After winding, each slot of a 220 V stator is still open at its mouth, and two coils of different phases face each other across an empty lane. One piece should close the mouth and part the coils.

Take distances from the motor's axis. The mouth is 3 wide. A liner 0.5 thick covers the backs of the tooth shoes to within about 2 of the slot's middle; its surface rises outward at 17.7 degrees from 36.35, projected to the middle. The coils' undersides lie at 38.6, 4 to each side of the middle, and at 39.3 beside the lane. The lane is 2.6 wide and ends at the liner on the slot's bottom, at 54.3.

The stack is 70 long and the liner 75. The piece is pushed in from one end, before the stator is varnished. It must not reach into the bore. The copper is at about 118 C. There are twelve slots in a motor and 20,000 motors a year.

The piece is a T: a bar over the mouth and a web in the lane. It is moulded in PPS-GF40, which bears 118 C and is stiff enough for a thin web to be pushed in over the full length.

The bar is 8 wide and laps each lip of the liner by about 2 mm. Its underside follows their slope and its top is flat at 38.5, just below the coils. That makes it 0.9 thick at the edges and 2.2 in the middle.

The web tapers from 1.4 to 0.9 mm. The taper is its mould draft, and it leaves 0.6 mm to each coil at the root. It ends at 54.1, just short of the liner, so it parts the phases over nearly the whole depth.

At 82 mm the wedge stands 6 mm out of the stack at each end, beyond the liner. The web's ends lean in by 2 mm toward its tip, which helps it start between the coils.

The part in CadQuery (millimetres):

```python
"""Slot wedge. Its bar closes the slot over the liner's lips; its web takes the empty lane between the two coils."""

import cadquery as cq
from math import atan2, cos, degrees, radians, sin

SHEET = 0.5
SHEETS = 140
STACK_L = SHEET * SHEETS
TEETH = 12
TOOTH_W = 9.5
TOOTH_FROM = 37.5
SLOT_STEP = 360 / TEETH
MOUTH_W = 3
MOUTH_TO = 36.3
LINER_T = 0.5
WEDGE_W, WEDGE_TOP, WEDGE_PROUD = 8, 38.5, 6  # it laps each lip of the liner by 2
WEB_ROOT, WEB_TIP, WEB_TO = 1.4, 0.9, 54.1  # the wedge's web, which parts the two phases in a slot


def turn(point, angle):
    """A point turned about the origin."""
    x, y, a = point[0], point[1], radians(angle)
    return (x * cos(a) - y * sin(a), x * sin(a) + y * cos(a))


def both_sides(half, apex):
    return [*half, apex, *[(x, -y) for x, y in half[::-1]]]


def flank(along):
    """A point on a tooth's flank, seen from the slot beside it, whose middle is the x axis."""
    return turn((along, TOOTH_W / 2), -SLOT_STEP / 2)


SHOE_SLOPE = (flank(TOOTH_FROM)[0] - MOUTH_TO) / (-flank(TOOTH_FROM)[1] - MOUTH_W / 2)
SHOE_ANGLE = degrees(atan2(SHOE_SLOPE, 1))


def shoe(across, off=0.0):
    """A point on a shoe's back, so far from the slot's middle."""
    return (MOUTH_TO + (across - MOUTH_W / 2) * SHOE_SLOPE + off / cos(radians(SHOE_ANGLE)), -across)


WEDGE_L = STACK_L + 2 * WEDGE_PROUD

bar = both_sides([(WEDGE_TOP, -WEDGE_W / 2), shoe(WEDGE_W / 2, LINER_T)], shoe(0, LINER_T))
web = (
    cq.Workplane("YZ", origin=(WEDGE_TOP, 0, WEDGE_L / 2))
    .rect(WEB_ROOT, WEDGE_L)
    .workplane(offset=WEB_TO - WEDGE_TOP)
    .rect(WEB_TIP, WEDGE_L - 2 * 2)
    .loft(ruled=True)
)
wedge = cq.Workplane("XY").polyline(bar).close().extrude(WEDGE_L).union(web)

result = wedge
```
